Each wheel leg of a pipe crawler passes the drive down through three gears in grease. This is the middle one.

1. The driving pinion has 18 teeth and the driven gear 36, both of module 2 and 10 mm wide. Their axes are 151.6 mm apart. Both must turn the same way.
2. The gear turns on a fixed 12 mm pin through a ball bearing of 12 x 28 x 8 mm. The pin will be placed to suit the gear.
3. The bearing ends flush with the driven gear's outer face, and the pinion sits 1 mm further in. The room is 12.5 mm between walls.
4. At peak, the driven gear takes 24 N m, in either direction.
5. The crawler is carried by hand, so weight counts.
6. Four go into each crawler, 480 a year.

One idler keeps pinion and gear turning the same way, but it must reach across 151.6 mm. With module 2 that takes at least 49 teeth. I use 51, which puts the pin 18 mm to one side of the line between the shafts.

The peak tooth force is 24 / 0.036 = 667 N. The teeth bend both ways, since one flank drives and the other is driven. Over the 9 mm that meet the pinion the bending stress is about 90 MPa, and case-hardened 16MnCr5 resists the wear.

The gear turns round a still pin, so the bearing's outer ring must be the tight one. Its seat is ground to 27.99 mm, 8 mm deep, with a shoulder behind it and a 25 mm hole through.

A solid disc this size is heavy. Six 22 mm holes take out about 0.18 kg, yet leave 6.5 mm under the tooth roots and 9 mm between holes. The blank is turned and milled, then hobbed and hardened.

The part in build123d (millimetres):

```python
"""Leg idler. z runs out from the crawler's centre plane; the driven gear's outer face lies at z = 132.5."""

from functools import cache
from math import acos, cos, degrees, pi, radians, sin, tan
from build123d import *

LEAD_IN = 0.5
BEARINGS = {"6001": (12, 28, 8), "6004": (20, 42, 12), "6801": (12, 21, 5), "6804": (20, 32, 7), "6901": (12, 24, 6)}  # ISO 15
TIGHT_SEAT = {size: outside - 0.01 for size, (_, outside, _) in BEARINGS.items()}  # M7
LEG_M = 2
LEG_IDLER_TEETH = 51
LEG_GEAR = (122.5, 132.5)
IDLER_HOLES = (22, 62)
Z = Vector(0, 0, 1)


def polar(r, angle):
    return (r * cos(radians(angle)), r * sin(radians(angle)))


def circle_of(pcd, count, first=0, centre=(0, 0)):
    return [tuple(c + p for c, p in zip(centre, polar(pcd / 2, first + 360 * k / count))) for k in range(count)]


def on_z(z, points):
    return [(x, y, z) for x, y in points]


def cutter(*points):
    """What a tool takes out: (d, depth) pairs from the mouth down."""
    loop = [(0, 0, 0), *[(d / 2, 0, -depth) for d, depth in points]]
    return Solid.revolve(Face(Wire.make_polygon(loop + [(0, 0, loop[-1][2])] * (points[-1][0] > 0))), 360, Axis.Z)


def plain(d, depth):
    return cutter((d, 0), (d, depth))


def seat(d, depth, *below):
    """A bore with its lead-in; below: further (d, depth) steps."""
    steps = [(d, depth), *below]
    lower = [p for (_, top), (size, floor) in zip(steps, steps[1:]) for p in ((size, top), (size, floor))]
    return cutter((d + 2 * LEAD_IN, 0), (d, LEAD_IN), (d, depth), *lower)


def facing(way, point):
    return Plane(origin=point, z_dir=way).location


def holes(tool, way, points):
    """Sinks the tool into the face that looks that way, at each point."""
    with Locations(*[facing(way, p) for p in points]):
        add(tool, mode=Mode.SUBTRACT)


def slab(sketch, start, end, plane=Plane.XY, mode=Mode.ADD):
    extrude(plane.offset(start) * sketch, amount=end - start, dir=plane.z_dir, mode=mode)


def flank(module, teeth, backlash):
    """A 20 degree involute flank: (radius, degrees from the tooth's middle) at root, foot, middle and tip."""
    pitch, pressure = module * teeth / 2, radians(20)
    base, root, tip = pitch * cos(pressure), pitch - 1.25 * module, pitch + module
    involute = lambda a: tan(a) - a
    half = lambda r: degrees((pi * module / 2 - backlash) / (2 * pitch) + involute(pressure) - involute(acos(min(base / r, 1))))
    foot = max(base, pitch - 0.9 * module)
    return [(root, half(foot) + degrees(0.15 * module / root)), *[(r, half(r)) for r in (foot, (foot + tip) / 2, tip)]]


def backlash_of(module):
    return max(0.08 * module, 0.06)


def toothed(module, teeth):
    """Outline of a spur gear, with a tooth on +x."""
    side, step, edges = flank(module, teeth, backlash_of(module)), 360 / teeth, []
    for k in range(teeth):
        rise, fall = [polar(r, k * step - a) for r, a in side], [polar(r, k * step + a) for r, a in side[::-1]]
        edges += [Edge.make_line(*rise[:2]), Edge.make_three_point_arc(*rise[1:]), Edge.make_three_point_arc(rise[-1], polar(side[-1][0], k * step), fall[0]),
                  Edge.make_three_point_arc(*fall[:3]), Edge.make_line(*fall[2:]), Edge.make_line(fall[-1], polar(side[0][0], (k + 1) * step - side[0][1]))]
    return Face(Wire(edges))


def idler(module, teeth, width, bearing):
    (_, bearing_d, bearing_w), (start, end) = BEARINGS[bearing], width
    with BuildPart() as gear:
        slab(toothed(module, teeth), start, end)
        holes(seat(TIGHT_SEAT[bearing], bearing_w, (bearing_d - 3, end - start)), Z, [(0, 0, end)])
    return gear.part


@cache
def make_leg_idler():
    d, pcd = IDLER_HOLES
    with BuildPart() as gear:
        add(idler(LEG_M, LEG_IDLER_TEETH, LEG_GEAR, "6001"))
        holes(plain(d, LEG_GEAR[1] - LEG_GEAR[0]), Z, on_z(LEG_GEAR[1], circle_of(pcd, 6, 30)))
    return gear.part


result = make_leg_idler()
```
